This head closes the front of an electric cylinder, guides and wipes its 35 mm rod, and carries the whole unit on the customer's machine under 4,058 N of push or pull. Taking the barrel's front face as zero, the 61 mm square barrel offers a 50.5 mm register 12.5 mm deep, four M6 threads on a 47 mm square and a 3 mm dowel hole at x 24, y 17. Ahead of it the machine has a 50 mm locating recess and four M8 screws, 40 mm apart in x and 80 mm in y. The head must hold a 35 x 39 x 20 mm bush, a 35 x 43 x 5/6.5 mm rod wiper and a rubber stop ring, 45.6 mm outside and 3 mm thick, that meets the piston 14 mm behind zero. Dust and chips reach the front; 1,000 are needed a year.

With barrel and machine screws on different patterns, the part becomes a plate, 98 x 61 x 14 mm, milled from 6061-T6 flat bar and black anodised.

Half the peak load bends each wing over the 16.5 mm between the two screw rows. Counting only the 36 mm of width between the screw-head recesses, stress is 2,029 x 16.5 / (36 x 14² / 6) = 28 MPa.

A 50.45 x 12 mm spigot enters the barrel and holds most of the bush, which keeps the plate thin. Spigot and bush seat are cut in one holding, so the rod runs true to the barrel. A 1 mm deep seat in the spigot's end centres the stop ring.

The wiper sits in a 43 mm groove near the front of a 50 x 4 mm boss, where it meets dirt before the bush does. The M6 heads sink 6.5 mm, below the mounting face.

The model, in CadQuery:

```python
"""Front flange."""

import cadquery as cq

EDGE = 0.4  # broken edges
LEAD_IN = 0.5
FRAME = 61
M6_CLEAR, M6_HEAD = 6.6, 11  # clearance hole, counterbore
DOWEL_DEPTH = 5
DOWEL_SEAT_D = 2.97
DOWEL_DRILL_D, DOWEL_DRILL_DEPTH = 2.8, 6
TIE_SQUARE = 47
TIE_GRIP = 7.5
BARREL_DOWEL_AT = (24, 17)
FLANGE_LENGTH, FLANGE_THICK, FLANGE_CHAMFER = 98, 14, 4
MOUNT_PITCH, MOUNT_D = (40, 80), 9
BOSS_D, BOSS_HEIGHT = 50, 4
SPIGOT_D, FLANGE_SPIGOT = 50.45, 12
BUSH_D = 39
BUSH_LENGTH = 20
ROD_CLEAR_D = 36
WIPER_D, WIPER_WIDTH, WIPER_MOUTH_D, WIPER_LIP = 43, 5, 40, 1.5  # groove for a DHS 35 wiper
FRONT_BUMPER_D = 46
FRONT_BUMPER_SEAT = 1
FLANGE_TOP = FLANGE_THICK + BOSS_HEIGHT
BUSH_Z = FRONT_BUMPER_SEAT - FLANGE_SPIGOT
WIPER_Z = FLANGE_TOP - WIPER_LIP - WIPER_WIDTH

plate = (
    cq.Workplane("XY")
    .rect(FRAME, FLANGE_LENGTH)
    .extrude(FLANGE_THICK)
    .edges("|Z")
    .chamfer(FLANGE_CHAMFER)
    .faces("<Z or >Z")
    .edges()
    .chamfer(EDGE)
)
boss = cq.Workplane("XY").circle(BOSS_D / 2).extrude(FLANGE_TOP).faces(">Z").edges().chamfer(LEAD_IN)
spigot = cq.Workplane("XY").circle(SPIGOT_D / 2).extrude(-FLANGE_SPIGOT).faces("<Z").edges().chamfer(LEAD_IN)

# bumper seat, bush, rod clearance and wiper groove, as (radius, z)
bore = (
    cq.Workplane("XZ")
    .polyline(
        [
            (0, -FLANGE_SPIGOT),
            (FRONT_BUMPER_D / 2, -FLANGE_SPIGOT),
            (FRONT_BUMPER_D / 2, BUSH_Z),
            (BUSH_D / 2 + LEAD_IN, BUSH_Z),
            (BUSH_D / 2, BUSH_Z + LEAD_IN),
            (BUSH_D / 2, BUSH_Z + BUSH_LENGTH),
            (ROD_CLEAR_D / 2, BUSH_Z + BUSH_LENGTH),
            (ROD_CLEAR_D / 2, WIPER_Z),
            (WIPER_D / 2, WIPER_Z),
            (WIPER_D / 2, WIPER_Z + WIPER_WIDTH),
            (WIPER_MOUTH_D / 2, WIPER_Z + WIPER_WIDTH),
            (WIPER_MOUTH_D / 2, FLANGE_TOP - LEAD_IN),
            (WIPER_MOUTH_D / 2 + LEAD_IN, FLANGE_TOP),
            (0, FLANGE_TOP),
        ]
    )
    .close()
    .revolve(360, (0, 0), (0, 1))
)

part = plate.union(boss).union(spigot).cut(bore)

part = (
    part.copyWorkplane(cq.Workplane("XY", origin=(0, 0, FLANGE_THICK)))
    .rarray(TIE_SQUARE, TIE_SQUARE, 2, 2)
    .cboreHole(M6_CLEAR, M6_HEAD, FLANGE_THICK - TIE_GRIP)
)
part = (
    part.copyWorkplane(cq.Workplane("XY", origin=(0, 0, FLANGE_THICK)))
    .rarray(*MOUNT_PITCH, 2, 2)
    .hole(MOUNT_D)
)

dowel_hole = (
    cq.Workplane("XY")
    .moveTo(*BARREL_DOWEL_AT)
    .circle(DOWEL_SEAT_D / 2)
    .extrude(DOWEL_DEPTH)
    .union(cq.Workplane("XY").moveTo(*BARREL_DOWEL_AT).circle(DOWEL_DRILL_D / 2).extrude(DOWEL_DRILL_DEPTH))
)

result = part.cut(dowel_hole)
```
